Job: the lower half of a suction fan's housing, which leads air into the impeller and keeps it from leaking back. The fan makes 4 kPa, and the air is damp.

Heights are from the joint with the upper half, on the fan's axis:

- Impeller: 60 mm across, turning at 29,000 rpm. The underside of its shroud is at −10.8. The inlet neck, 26.4 mm outside and 24 mm inside, reaches down to −13.
- Upper half: a spigot, 73.8 mm across and 1.2 mm deep, and a rim 77.6 mm across. It has 2.4 mm screw holes at a radius of 42.4 mm, at 30°, 150° and 270°.
- Rubber ring below: your underside presses on it at −13.5, from 66 mm outward. Its 76.7 mm bore grips your side up to about −8.

50,000 a year.

The bowl has to stay round close to a neck that turns at 29,000 rpm, so I choose nylon with 30% glass, injection moulded. It is a plain cup that leaves the mould upward.

The inlet hole is 27.2 mm across and leaves 0.4 mm round the neck. That gap has about 34 mm² against 452 mm² of inlet, but up to the full 4 kPa drives air through it, at about 82 m/s. With a flow factor of 0.6, up to 1.7 l/s runs back. That is not little: the impeller has to move this air again, which puts up to 7 W into the air and takes more than that from the motor. So the bowl as drawn doesn't keep the air from leaking back. A narrower hole could touch the neck, so the floor must get two ridges under the shroud instead, 30 and 36 mm across and 0.5 mm high. They leave 0.4 mm under the shroud, or 38 and 45 mm², and in series with the 34 mm² round the neck they bring the leak down to about 1.1 l/s at most. The neck dips 1.3 mm into the hole. The floor is 1.8 mm thick and clears the shroud by 0.9 mm.

The wall is also 1.8 mm. Its bore of 74 mm takes the spigot with 0.1 mm of play all round, and leaves 7 mm round the impeller for the air to turn upward. The outside stretches the rubber ring slightly, and a 0.5 mm chamfer at the foot leads it in.

Three ears, 6 mm deep and tied to the wall by webs, take 2.2 mm tapping screws.

The model, in build123d:

```python
"""Fan bowl."""

import math
from build123d import *

DRAFT = 1
FINE_DRAFT = 0.6
SMALL_PILOT = 1.75
SMALL_BOSS = 4.6
FAN_R, FAN_WALL, FAN_Z = 38.8, 1.8, (16.5, 30, 42)  # heights in the model: the bowl's underside, the joint (zero in the brief), the upper half's top
FAN_EARS = [(42.4 * math.cos(math.radians(a)), 42.4 * math.sin(math.radians(a))) for a in (30, 150, 270)]
EYE_D = 24


def slope(angle):
    return math.tan(math.radians(angle))


def cones(points, d, z0, z1, draft=0):
    """Round solids at the points: d across at z0, narrowing toward z1 by the draft."""
    length, r = abs(z1 - z0), d / 2
    planes = [Plane((x, y, z0), x_dir=(1, 0, 0), z_dir=(0, 0, z1 - z0)) for x, y in points]
    return [Solid.make_cone(r, r - length * slope(draft), length, p) if draft else Solid.make_cylinder(r, length, p) for p in planes]


def rounds(points, d, z0, z1, draft=0):
    add(cones(points, d, z0, z1, draft))


def holes(points, d, z0, z1, draft=0):
    add(cones(points, d, z0, z1, draft), mode=Mode.SUBTRACT)


def tapered(outline, z0, z1, draft=0):
    """The outline's faces raised or sunk from z0 to z1, narrowing by the draft."""
    solids = [Solid.extrude(face.translate((0, 0, z0)), (0, 0, z1 - z0)) for face in outline.faces()]
    neutral = Plane((0, 0, z0), z_dir=(0, 0, z1 - z0))
    return [s.draft([f for f in s.faces() if abs(f.normal_at().Z) < 0.5], neutral, draft) if draft else s for s in solids]


def prism(outline, z0, z1, draft=0, mode=Mode.ADD):
    add(tapered(outline, z0, z1, draft), mode=mode)


def boxes(*spans, r=0):
    """One outline from rectangles (x0, x1, y0, y1), with its corners rounded by r."""
    with BuildSketch() as outline:
        for x0, x1, y0, y1 in spans:
            with Locations(((x0 + x1) / 2, (y0 + y1) / 2)):
                Rectangle(abs(x1 - x0), abs(y1 - y0))
        if r:
            fillet(outline.vertices(), r)
    return outline.sketch


ORIGIN = [(0, 0)]

(foot, joint, _), eye = FAN_Z, EYE_D / 2 + 1.6
with BuildPart() as bowl:
    rounds(ORIGIN, 2 * FAN_R, joint, foot, FINE_DRAFT)
    chamfer(bowl.edges().group_by(Axis.Z)[0], 0.5)
    rounds(FAN_EARS, SMALL_BOSS + 0.2, joint, joint - 6, DRAFT)
    for x, y in FAN_EARS:
        prism(boxes((FAN_R - 1, math.hypot(x, y), -1.2, 1.2)).rotate(Axis.Z, math.degrees(math.atan2(y, x))), joint, joint - 6, DRAFT)
    holes(ORIGIN, 2 * (FAN_R - FAN_WALL), joint, foot + FAN_WALL, FINE_DRAFT)
    holes(ORIGIN, 2 * eye, foot, foot + FAN_WALL)
    holes(FAN_EARS, SMALL_PILOT, joint, joint - 6)

result = bowl.part
```
